Job: hold the left side of a tilting flight camera in the nose of a quadcopter, and tie the floor to the top plate there.

Heights are from the ground, y from the aircraft's centre with the nose negative, and x from its middle plane. The floor's top face is at 9 mm and the top plate's underside at 40.5. One M3 screw comes through each at x = 14.1, y = -73, reaching 3.5 mm into this part from below and 4 mm from above. On the floor there is room for a foot from y = -78 to -68. Under the top plate a nut begins at y = -56.1, and the upper end must stop ahead of it.

The camera is 21.2 mm wide, with an M2 thread 5 mm deep in its side. Its pivot is at y = -67, height 27.5. A 0.5 mm washer goes between camera and cage. The pilot sets the tilt by hand with a hex key from outside, and the screw must clamp it.

It will meet branches and ground nose first. We make 100 a year.

A flat plate on edge does both jobs. Its inner face is 10.6 + 0.5 = 11.1 mm from the middle plane. I mill it from aluminium 7075-T6, 6 mm thick, so that the M3 threads in its edges keep 1.5 mm of metal toward each face, but for the mouth, where the chamfer leaves 0.7 mm on the outer side. Behind the inner end of the upper thread a window leaves about 0.8 mm. It is anodised black.

The threads are 4.2 mm long below and 4.1 mm above, and break into windows, so no tap has to bottom.

The pivot hole is 2.2 mm, with a 4.2 mm counterbore 2.5 mm deep. That hides the head of an M2 socket screw from knocks and leaves 3.5 mm to clamp on. An M2x8 then reaches 4 mm into the camera. A second 2.2 mm hole lies up and behind the pivot.

The front edge bows forward to about y = -80, ahead of both feet, so it meets an obstacle before the screws do. The upper end is 20 mm long, to spread a knock into the top plate. Four windows and a curved slot take out weight, and the outer face has a 0.8 mm chamfer.

CAD program (FreeCAD, mm):

```python
"""Cage left. Lies flat: x is the aircraft's y, y its height, and the outer face is on top."""

import math

import FreeCAD as App
import Part
from FreeCAD import Vector

FOOT_H = 9
ARM_T = 5.5
MIDDLE_T = 2
POST_H = 24
Z_ARM_TOP = FOOT_H + ARM_T
Z_DECK = Z_ARM_TOP + MIDDLE_T
Z_ROOF = Z_DECK + POST_H
NOSE_Y = -73
CAGE_T = 6
PIVOT_Y = -67
PIVOT_Z = 27.5
PIVOT_HOLE, PIVOT_HEAD_ROOM, PIVOT_SINK, SPARE_PIVOT = 2.2, 4.2, 2.5, (-63.6, 29.8)
CAGE_CHAMFER = 0.8
CAGE_EDGE = [(-77.2, FOOT_H, 1), (-69.2, FOOT_H, 1), (-68.2, 16, 8), (-66, 20, 3), (-61.8, 21, 2), (-60.6, 31, 6), (-56.6, 37, 3), (-56.6, Z_ROOF, 1), (-77, Z_ROOF, 1), (-82, 26, 38)]
CAGE_WINDOWS = [
    [(-78.4, 30.2, 1.1), (-72, 29.8, 1.5), (-69, 32.3, 1.5), (-67.2, 38.8, 1.1), (-70.3, 38.8, 1.1), (-70.8, 36.4, 0.5), (-76.4, 36.4, 1.2)],
    [(-66.9, 31.4, 1.1), (-64.2, 32.9, 2), (-58.4, 38.8, 1.1), (-65, 38.8, 2)],
    [(-77.8, 18.3, 1.1), (-74.6, 22.3, 6), (-71, 23.4, 1.1), (-71.8, 28.4, 2), (-76.6, 28.6, 1.1), (-76.8, 26.3, 0.8), (-78.6, 25.3, 1.1)],
    [(-75.9, 13.2, 1.1), (-71.4, 13.2, 1.1), (-70.6, 18, 6), (-68.8, 21.4, 1.1), (-73.6, 20.8, 4), (-77, 16.6, 2)],
]
CAGE_SLOT, CAGE_SLOT_W = [(-68.5, 24), (-66.8, 23.3), (-64.8, 23.5)], 2.3


def rounded(corners):
    """A face through (x, y, radius) corners."""
    points = [Vector(x, y, 0) for x, y, radius in corners]
    arcs = []
    for i, (x, y, radius) in enumerate(corners):
        corner = points[i]
        back = (points[i - 1] - corner).normalize()
        ahead = (points[(i + 1) % len(points)] - corner).normalize()
        half = back.getAngle(ahead) / 2
        length = radius / math.tan(half)
        middle = corner + (back + ahead).normalize() * (radius / math.sin(half) - radius)
        arcs.append((corner + back * length, middle, corner + ahead * length))
    edges = []
    for i, arc in enumerate(arcs):
        edges.append(Part.Arc(*arc).toShape())
        edges.append(Part.LineSegment(arc[2], arcs[(i + 1) % len(arcs)][0]).toShape())
    return Part.Face(Part.Wire(edges))


def slot_arc(points, width):
    """A round-ended slot along the counterclockwise arc through three points."""
    start, middle, end = [Vector(x, y, 0) for x, y in points]
    circle = Part.Arc(start, middle, end).toShape().Curve
    center, radius = circle.Center, circle.Radius
    r = width / 2

    def beside(point, distance):
        return center + (point - center) * ((radius + distance) / radius)

    def along(point, distance):
        return point + Vector(0, 0, 1).cross(point - center) * (distance / radius)

    edges = [
        Part.Arc(beside(start, r), beside(middle, r), beside(end, r)).toShape(),
        Part.Arc(beside(end, r), along(end, r), beside(end, -r)).toShape(),
        Part.Arc(beside(end, -r), beside(middle, -r), beside(start, -r)).toShape(),
        Part.Arc(beside(start, -r), along(start, -r), beside(start, r)).toShape(),
    ]
    return Part.Face(Part.Wire(edges))


CAGE_THREADS = [(FOOT_H, 13.5), (Z_ROOF, 36)]  # M3, from each end into a window


def cage_windows():
    return [rounded(window) for window in CAGE_WINDOWS] + [slot_arc(CAGE_SLOT, CAGE_SLOT_W)]


side = rounded(CAGE_EDGE).extrude(Vector(0, 0, CAGE_T))
side = side.makeChamfer(CAGE_CHAMFER, [e for e in side.Edges if e.CenterOfMass.z > CAGE_T - 0.01])
for window in cage_windows():
    side = side.cut(window.extrude(Vector(0, 0, CAGE_T)))
for x, y in [(PIVOT_Y, PIVOT_Z), SPARE_PIVOT]:
    side = side.cut(Part.makeCylinder(PIVOT_HOLE / 2, CAGE_T + 2, Vector(x, y, -1)))
side = side.cut(Part.makeCylinder(PIVOT_HEAD_ROOM / 2, PIVOT_SINK + 1, Vector(PIVOT_Y, PIVOT_Z, CAGE_T - PIVOT_SINK)))
for start, end in CAGE_THREADS:
    side = side.cut(Part.makeCylinder(3 / 2, abs(end - start), Vector(NOSE_Y, min(start, end), CAGE_T / 2), Vector(0, 1, 0)))

result = side.removeSplitter()
Part.show(result)
```
